- Turning base of a pool vacuum's switch knob, on the outside of a sealed cover. It moves a magnet past a reed switch.
- Datum: pivot axis; heights from the cover's seal face. The cover's surface is at 17 mm.
- Pivot: 12 mm across up to 19.8 mm, then a 6.4 mm post to 27.7 mm, ending under a 12 mm washer.
- Stop peg: 5.6 mm across, top at 19.8 mm, on a 22.5 mm radius at 225 degrees.
- Click: a 4 mm ball and a 3.8 mm spring, on an 18 mm radius; dimples in the cover at 0 and −90 degrees.
- Magnet: 10 by 3 mm, on a 19 mm radius opposite the ball.
- Knob: a ring of 28.4 to 30 mm radius lands at 19.8 mm. A 3.8 mm post shuts the spring into the ball's bore at 27.5 mm, and a 3 mm post ends at 22 mm, over the magnet.
- 90 degrees of turn; 3 N m at the stops; under water.
- 20,000 a year.

The hub gathers four jobs on one disc: bearing, stop, click and magnet. ASA is moulded to shape in one shot and welds to a knob of the same plastic.

- The disc is 62 mm across and 2.5 mm thick, 0.3 mm above the cover.
- It runs on the 12 mm pivot with 0.15 mm of play all round. A turret reaches up to guide it again on the post, with 0.2 mm of play, and ends 0.15 mm under the washer. Under a one-sided grip the hub tilts until the disc's rim rests on the cover and the turret meets the washer: (0.3 + 0.15) / (31 + 6) = 0.012, or 0.7 degrees.
- An arc slot, 6.1 mm wide, gives 90 degrees round the peg. At 3 N m the peg presses with 133 N, or 133 / (5.6 × 2.5) = 9.5 MPa on the slot's end.
- The ball's bore is open from end to end, so ball and spring drop in last.
- A 1.5 mm floor lies under the magnet, whose pocket is 4 mm deep and leaves room for potting. The epoxy must stay below 22 mm, where the knob's post ends.
- A low rib centres the knob's ring for welding.

The model, in OpenSCAD:

```openscad
// Knob hub.

$fn = 96;

WALL = 2.5;
DRAFT = 1.0;
LEAST_DRAFT = 0.6;
KNOB_TURN = 90;
HUB_R = 31;
HUB_Z = 17.3;
PIVOT_D = 12;
POST_D = 6.4;
PIVOT_TOP = 27.7;
MAGNET = [10, 3];  // potted in epoxy
MAGNET_R = 19;
MAGNET_Z = 18.8;
BALL_D = 4;
DETENT_R = 18;
DETENT_TOP = 27.5;
STOP_R = 22.5;
STOP_D = 5.6;
STOP_ANGLE = 225;
eps = 0.01;

function polar(r, angle) = [r * cos(angle), r * sin(angle)];

// A round boss or core pin, d across at z0 and thinner at z1, with a short root beyond z0.
module peg(d, z0, z1, angle = LEAST_DRAFT) {
    root = z0 - sign(z1 - z0) * eps;
    rotate_extrude()
        polygon([[0, root], [d / 2, root], [d / 2, z0],
                 [d / 2 - abs(z1 - z0) * tan(angle), z1], [0, z1]]);
}

// A slot of width w along an arc of radius r, with round ends.
module slot_arc(r, from, to, w) {
    steps = 48;
    angles = [for (i = [0 : steps]) from + (to - from) * i / steps];
    polygon(concat(
        [for (a = angles) polar(r + w / 2, a)],
        [for (i = [steps : -1 : 0]) polar(r - w / 2, angles[i])]
    ));
    for (a = [from, to])
        rotate(a) translate([r, 0]) circle(d = w);
}

// Turns on the cover's pivot under a screwed washer, with the magnet, the click ball's bore and the slot that limits the turn.
module knob_hub() {
    top = HUB_Z + WALL;
    bore = PIVOT_D / 2 + 0.15;
    neck = POST_D / 2 + 0.1;
    end = PIVOT_TOP - 0.15;
    turret = [[bore + 2.2, top], [bore + 2.1, top + 1.2], [bore, end - 2.4], [bore - 0.15, end],
              [neck, end], [neck + 0.05, end - 2.4], [bore - 0.03, top + 0.3]];
    r = BALL_D / 2 + 0.15;
    mouth = DETENT_TOP + 1.8;
    magnet_top = MAGNET_Z + MAGNET[1] + 1;

    difference() {
        union() {
            rotate_extrude($fn = 192)
                polygon(concat(
                    [[bore + 0.4, HUB_Z], [HUB_R, HUB_Z], [HUB_R, top], [HUB_R - 2.8, top],
                     [HUB_R - 2.9, top + 1.6], [HUB_R - 4.2, top + 1.6], [HUB_R - 4.3, top]],
                    turret,
                    [[bore + 0.04, HUB_Z + 0.4]]
                ));
            translate([-MAGNET_R, 0, 0]) peg(MAGNET[0] + 3.4, top, magnet_top, DRAFT);
            translate([DETENT_R, 0, 0]) peg(BALL_D + 4, top, mouth);
        }

        translate([-MAGNET_R, 0, 0]) peg(MAGNET[0] + 0.3, magnet_top, MAGNET_Z, 0.5);

        // ball and spring drop in from outside, before the knob goes on
        translate([DETENT_R, 0, 0])
            rotate_extrude()
                polygon([[0, HUB_Z - eps], [r, HUB_Z - eps], [r, HUB_Z], [r + 0.12, mouth - 0.6],
                         [r + 0.7, mouth], [r + 0.7, mouth + eps], [0, mouth + eps]]);

        translate([0, 0, HUB_Z - eps])
            linear_extrude(WALL + 2 * eps)
                slot_arc(STOP_R, STOP_ANGLE + 0.4, STOP_ANGLE + KNOB_TURN - 0.4, STOP_D + 0.5);
    }
}

knob_hub();
```
